Low on a robot's column is a service window, 60 mm wide and 113 mm high with 4 mm corner radii. Your part closes it and carries the interface board, so that both come out together from outside. Measure from the window's centre, right and up.

The window has a 9 mm square lug in each corner to fasten to, tapped M3 at (±25, ±51.5). The board, 58 x 92 mm, has 3.2 mm holes at (-6, -41), (-24, 3), (24, 3), (-10, 41) and (24, 41); its front lies 6 mm behind your outer face.

Openings, centre and width x height:
- brake release (-21, 38), 9 x 14
- service socket (-20.5, -24), 13.5 x 33
- pendant (-13, 5), 9 x 17
- bus (0.5, -12) and (19, -12), 16 x 17 each
- supply (14, -33), 24 x 14

Plugs and button push with up to 30 N. The face is wiped. 60 a year.

Six openings in a small flat face suit the laser, and 60 a year justify no tool. I use 2 mm aluminium sheet, powder coated.

The weak place is the row where the service socket and both bus sockets lie side by side. Of 59.4 mm only 13.9 mm of metal remains. A push of 30 N there, between screws 103 mm apart, gives about 760 N mm and 80 MPa; the sheet yields near 190 MPa.

The outline is 0.3 mm smaller than the window on every side. Four 3.4 mm holes, 50 x 103 mm apart, lie over the corner lugs.

The board hangs on five threaded spacers, 6 mm long, pressed into 4.2 mm holes and flush with the outer face. Its screws go in from behind, so the panel and board can be joined on the bench and fitted as one.

The part in OpenSCAD (millimetres):

```openscad
// Connector panel.

$fn = 96;

WINDOW_W = 60;
WINDOW_Z = [15, 128];
WINDOW_CORNER = 4;
PANEL_T = 2;
PANEL_LUG = [9, 8];
SIDES = [-1, 1];
CLEAR = 3.4;  // M3

WINDOW_H = WINDOW_Z[1] - WINDOW_Z[0];

PANEL_SCREWS = [
    for (i = SIDES, j = SIDES)
        [i * (WINDOW_W - PANEL_LUG[0] - 1) / 2, j * (WINDOW_H - PANEL_LUG[0] - 1) / 2]
];
BOARD_HOLES = [[-6, -41], [-24, 3], [24, 3], [-10, 41], [24, 41]];

// x, y, width, height
PORTS = [
    [-21, 38, 9, 14],      // brake release
    [-20.5, -24, 13.5, 33],  // service socket
    [-13, 5, 9, 17],       // pendant
    [0.5, -12, 16, 17],    // bus
    [19, -12, 16, 17],     // bus
    [14, -33, 24, 14],     // supply
];

// A centred rectangle with rounded corners.
module patch(w, h, r) {
    offset(r = r)
        square([w - 2 * r, h - 2 * r], center = true);
}

translate([0, 0, -PANEL_T])
    linear_extrude(height = PANEL_T)
        difference() {
            patch(WINDOW_W - 0.6, WINDOW_H - 0.6, WINDOW_CORNER);

            for (p = PORTS)
                translate([p[0], p[1]])
                    patch(p[2], p[3], 0.8);

            for (at = BOARD_HOLES)
                translate(at)
                    circle(r = 2.1);

            for (at = PANEL_SCREWS)
                translate(at)
                    circle(d = CLEAR);
        }
```
